When a quadcopter slides in on concrete, the underside of its nose scrapes. A replaceable part is to take that wear.

- It lies flat against the underside of a metal deck. Datum: midway between two M3 screws 29 mm apart, x across, y forward.
- The deck's nose is 36 mm wide. Its front edge lies 3 to 5 mm ahead of the datum, with a recess in the middle, about 16 mm wide, back to 1.8 mm ahead.
- Each screw runs through a metal spacer 4.5 mm in outside diameter and 2 mm long. Its button head, 5.7 mm across and 1.65 mm high, bears on the spacer from below. The spacers carry the screw load and must stay in the part when it is off the craft.
- Two 3 mm deck holes at (0, -2) and (0, -9) stay open.
- It must survive repeated scraping and knocks, in damp and cold, and weigh next to nothing.
- Quantity: 5,000 a year.

Scraping and knocks call for a tough, elastic plastic, so this is TPU, injection moulded. Its plate is 2 mm thick, the length of the spacers: they seat on the deck and the plastic is held without being crushed.

The spacer holes are 4.2 mm, 0.3 mm under the spacers, so these stay in by their own grip. The front edge follows the deck's nose, recess included, and leaves no metal lip exposed from below. The part runs back about 17 mm in all, enough to surround both screws.

Two windows, one each side, take out material between the screws and the middle. The lower outer edge is rounded by 0.5 mm, so it catches less on rough ground. But the two screw heads stand 1.65 mm below the plate, and so a plain plate fails at the main task: on flat concrete the steel heads scrape first, and their sockets are ground away before the plastic takes any wear. Each screw therefore has a round boss, 9.5 mm across and 5 mm deep from the deck down, with the head sunk in a 6.3 mm bore 3 mm deep. The heads lie 1.35 mm inside the plastic, for about 0.3 g more; the part is due for replacement before the bosses wear down to them. To keep a wall of 1.6 mm round the bores, the bosses reach up to 1.25 mm past the deck's edge; their rims are rounded by 0.5 mm too. The upper face is flat and serves as the mould's parting face; bosses, windows and holes come straight out of the tool.

CAD program (CadQuery, mm):

```python
"""End plate. Its origin lies between its two screws."""

import cadquery as cq

END_PLATE_T = 2
SPARE_HOLE = 3  # for cable ties
CORNER = 1.1  # the least radius in the windows' corners
SOFT_GRIP = 0.3  # interference of the TPU pieces
POST_X = 14.5
FRONT_Y = 85.5
DECK_HALF_W = 18
NOSE = [(DECK_HALF_W, 88.7, 1.2), (9.7, 90.8, 1.5), (7.9, 87.3, 1.2)]
NOSE_HOLES = [(0, 83.5), (0, 76.5)]
END_PLATE_ROUND = 0.5
SPACER_D = 4.5  # two spacers carry the screws' load past the TPU
END_PLATE_BOSS_D, END_PLATE_BOSS_H = 9.5, 5  # from the deck down; they scrape in place of the screws' heads
HEAD_BORE_D = 6.3  # takes an M3 button head, 5.7 across
END_PLATE_BACK = [(14, 73.3, 4), (DECK_HALF_W, 77, 4)]
END_PLATE_WINDOW = [(6.4, 76.3, CORNER), (13.2, 76.3, 2), (15.1, 78.2, 1.2), (15.1, 80.2, CORNER), (11.2, 80.9, 4), (9.7, 84.4, 1.2), (6.4, 84.4, 1.2)]


def mirrored(corners):
    return [(-x, y, r) for x, y, r in reversed(corners)]


def symmetric(half):
    return half + mirrored([c for c in half if c[0]])


def back(x, y):
    return (x, y - FRONT_Y)


def profile(corners):
    """A polygon with each corner rounded to its radius."""
    points = [back(x, y) for x, y, _ in corners]
    sketch = cq.Sketch().polygon(points + points[:1])
    for (x, y), (_, _, radius) in zip(points, corners):
        sketch = sketch.reset().vertices(cq.selectors.NearestToPointSelector((x, y, 0))).fillet(radius)
    return sketch.reset()


def pair(x, y):
    return [(-x, y), (x, y)]


outline = profile(symmetric(END_PLATE_BACK + NOSE))
windows = [profile(side) for side in (END_PLATE_WINDOW, mirrored(END_PLATE_WINDOW))]

bosses = (
    cq.Workplane("XY")
    .workplane(offset=END_PLATE_T)
    .pushPoints(pair(POST_X, 0))
    .circle(END_PLATE_BOSS_D / 2)
    .extrude(-END_PLATE_BOSS_H)
)
head_bores = (
    cq.Workplane("XY")
    .pushPoints(pair(POST_X, 0))
    .circle(HEAD_BORE_D / 2)
    .extrude(END_PLATE_T - END_PLATE_BOSS_H)
)

plate = (
    cq.Workplane("XY")
    .placeSketch(outline)
    .extrude(END_PLATE_T)
    .faces("<Z")
    .edges()
    .fillet(END_PLATE_ROUND)
    .union(bosses)
    .faces("<Z")
    .edges()
    .fillet(END_PLATE_ROUND)  # the bosses' rims
    .cut(head_bores)
)
for window in windows:
    plate = plate.cut(cq.Workplane("XY").placeSketch(window).extrude(END_PLATE_T))

result = (
    plate.faces(">Z")
    .workplane(origin=(0, 0, 0))
    .pushPoints(pair(POST_X, 0))
    .hole(SPACER_D - SOFT_GRIP)
    .faces(">Z")
    .workplane(origin=(0, 0, 0))
    .pushPoints([back(x, y) for x, y in NOSE_HOLES])
    .hole(SPARE_HOLE)
)
```
